Drive wheel for a rubber track, 400 a year. The belt has steel cores every 60 mm, with a window between them 25 mm across and 36 mm along. Its carcass is 18 mm thick and its cords lie 8 mm from the inner face. The wheel must have ten teeth. It mounts on a hub with a 47.96 mm pilot, an 88 mm flange and five M8 threads on a radius of 34 mm, equally spaced. Peak torque is 195 N m either way, and one tooth may have to take it all. Sand and mud get between tooth and core all day. Teeth must not stand out through the belt's outer face.

Ten pitches of 60 mm put the cords at a radius of 95.5, so the belt's inner face rides 8 mm lower; I cut the seats at 87.4. Teeth reach 105, just under the carcass's outer face. They are about 27 mm long at the seat and taper to 12 at the tip, before rounding. Root radii of 8 take up the rest of the 36 mm window at the seat, and the taper opens it further out. The teeth are 20 mm thick, with 2.5 mm each side.

Strength isn't the issue: 2.04 kN at the tip puts about 15 MPa of bending in a tooth. Abrasion is, so I take 450 HB wear plate, which comes already hard and needs no heat treatment. A water jet cuts the profile, because plasma's heat would soften the first few millimetres of each flank, just where the sand works; the 48 mm pilot bore, which centres the wheel, and the five 9 mm bolt holes are milled. Five curved slots between the bolts, from radius 46 to 76, clear the hub's flange and save about 1.3 kg.

The model, in CadQuery:

```python
"""Sprocket."""

import math
import cadquery as cq

CLEAR = {3: 3.4, 4: 4.5, 6: 6.6, 8: 9, 10: 11, 12: 13.5}  # clearance holes, by thread
TRACK_PITCH = 60
CORD_DEPTH = 8  # the pitch line under the running face
TEETH, SPROCKET_T = 10, 20
PITCH_R = TEETH * TRACK_PITCH / (2 * math.pi)
ROOT_R = PITCH_R - CORD_DEPTH
SEAT_R = round(ROOT_R - 0.1, 1)  # where the track's cores lie between the teeth
TIP_R, TOOTH_FOOT, TOOTH_TIP = 105, 30, 12
PILOT_D, SPROCKET_BOLT_R, SPROCKET_BOLTS = 48, 34, 5
LIGHTENING_W, LIGHTENING_R, LIGHTENING_ARC = 30, 61, 28


def polar(centre, r, angle):
    return centre[0] + r * math.cos(angle), centre[1] + r * math.sin(angle)


def lightening_slot():
    half = math.radians(LIGHTENING_ARC / 2)
    inner, outer = LIGHTENING_R - LIGHTENING_W / 2, LIGHTENING_R + LIGHTENING_W / 2
    start, end = polar((0, 0), LIGHTENING_R, -half), polar((0, 0), LIGHTENING_R, half)
    return (
        cq.Workplane("XY")
        .moveTo(*polar((0, 0), outer, -half))
        .threePointArc((outer, 0), polar((0, 0), outer, half))
        .threePointArc(polar(end, LIGHTENING_W / 2, half + math.pi / 2), polar((0, 0), inner, half))
        .threePointArc((inner, 0), polar((0, 0), inner, -half))
        .threePointArc(polar(start, LIGHTENING_W / 2, -half - math.pi / 2), polar((0, 0), outer, -half))
        .close()
        .extrude(SPROCKET_T)
    )


def sprocket_blank():
    foot = SEAT_R - 3
    tooth = (
        cq.Workplane("XY")
        .polyline([(foot, -TOOTH_FOOT / 2), (TIP_R, -TOOTH_TIP / 2), (TIP_R, TOOTH_TIP / 2), (foot, TOOTH_FOOT / 2)])
        .close()
        .extrude(SPROCKET_T)
        .edges("|Z").edges(">X").fillet(5)
    )
    # the disc's seam lies under the first tooth
    blank = cq.Workplane("XY").transformed(rotate=(0, 0, 90)).circle(SEAT_R).extrude(SPROCKET_T)
    for k in range(TEETH):
        blank = blank.union(tooth.rotate((0, 0, 0), (0, 0, 1), 90 + 360 * k / TEETH))
    blank = (
        blank.edges("|Z")
        .filter(lambda e: abs(math.hypot(e.Center().x, e.Center().y) - SEAT_R) < 0.01)
        .fillet(8)
    )
    slot = lightening_slot()
    for k in range(SPROCKET_BOLTS):
        blank = blank.cut(slot.rotate((0, 0, 0), (0, 0, 1), 360 * k / SPROCKET_BOLTS - 90))
    return blank


SPROCKET_HOLES = [polar((0, 0), SPROCKET_BOLT_R, math.pi / 2 + k * math.tau / SPROCKET_BOLTS) for k in range(SPROCKET_BOLTS)]

sprocket = (
    sprocket_blank()
    .faces(">Z").workplane(origin=(0, 0, 0))
    .hole(PILOT_D)
    .faces(">Z").workplane(origin=(0, 0, 0))
    .pushPoints(SPROCKET_HOLES)
    .hole(CLEAR[8])
)

result = sprocket
```
